- Ends the swing of a rover's suspension arm at 15° each way.
- Datum: the outer face of a fixed aluminium block, 9.525 mm thick, with an 8 mm bore for this pin.
- The arm is a plastic plate 10 mm thick, its near face 15.15 mm from the datum. It has a curved slot 7 mm wide, 26 mm from the arm's pivot; the slot's ends suit a 6 mm pin.
- A bearing flange on the arm reaches 17.3 mm from the pivot.
- Load: 100 N on the rearmost wheel, up to 269 mm from the pivot at the end of travel, so about 1,030 N on the pin.
- Mud and water; 20 a year.

The pin is a cantilever across a 15 mm gap, so I keep it thick until just before the arm. From a 14 mm flange it tapers to 6 mm, 1.5 mm short of the plate. The load then acts 6.5 mm beyond the thin end: 1,030 × 6.5 / 21.2 mm³ = 316 MPa. Where the pilot meets the flange it is at most 1,030 × 20.2 / 48 mm³, about 430 MPa, as the flange takes a share. Tempered 420 stainless yields at 600 and needs no coating.

The nose stops 0.5 mm inside the arm's far face and has a chamfered end.

A 7.96 mm pilot places the pin in the block. It is 0.55 mm shorter than the block is thick, so an M4 screw and washer from behind clamp the flange to the block and don't bottom on the pilot. Everything is round about one axis: a turning job from bar, tapped from the back.

CAD program (CadQuery, mm):

```python
"""Rocker stop pin."""

import cadquery as cq

PLATE = 10
STOP_D = 6
NIP = 0.05
SPOT_DEEP = 0.5
PILOT_PLAY, PILOT_SHORT = 0.04, SPOT_DEEP + NIP
LEAD_IN = 0.5
BUSH_T = 1
HOUSING_IN = 14
END_FLOAT = 0.3
THRUST = BUSH_T + END_FLOAT / 2  # from a housing's end to the face that its bush runs against
BLOCK_T = 9.525
POST_SEAT = 8
POST_FLANGE_D = 14
POST_FLANGE_T = 2
POST_THREAD_L = 8
POST_RUN_OUT = 1.5
POST_ROOM = 1.5  # between a stop pin's cone and the rocker


def turned(*profile):
    """A round piece from its half section, given as (diameter, z)."""
    return (
        cq.Workplane("XZ")
        .polyline([(d / 2, z) for d, z in profile])
        .close()
        .revolve(360, (0, 0), (0, 1))
    )


def tapped_hole(d, core, deep, run_out=3):
    """A blind thread going down from z = 0, with some drilled hole under it."""
    return turned((0, 0), (0, -deep - run_out - 0.3 * core), (core, -deep - run_out), (core, -deep), (d, -deep), (d, 0))


POST_PILOT_D = POST_SEAT - PILOT_PLAY


def stop_nose(gap):
    """A cone across the gap, and a round nose in the rocker's slot."""
    tip = gap + PLATE - LEAD_IN
    return [(STOP_D, gap - POST_ROOM), (STOP_D, tip - LEAD_IN), (STOP_D - 2 * LEAD_IN, tip)]


ROCKER_STOP = (BLOCK_T, stop_nose(HOUSING_IN + THRUST))


def post(plate, nose):
    """z = 0 is the face of the flange; the pilot lies below it."""
    end = PILOT_SHORT - plate
    piece = turned(
        (0, end),
        (POST_PILOT_D - 2 * LEAD_IN, end),
        (POST_PILOT_D, end + LEAD_IN),
        (POST_PILOT_D, 0),
        (POST_FLANGE_D, 0),
        (POST_FLANGE_D, POST_FLANGE_T),
        *nose,
        (0, nose[-1][1]),
    )
    thread = (
        tapped_hole(4, 3.3, POST_THREAD_L, POST_RUN_OUT)
        .rotate((0, 0, 0), (1, 0, 0), 180)
        .translate((0, 0, end))
    )
    return piece.cut(thread)


result = post(*ROCKER_STOP)
```
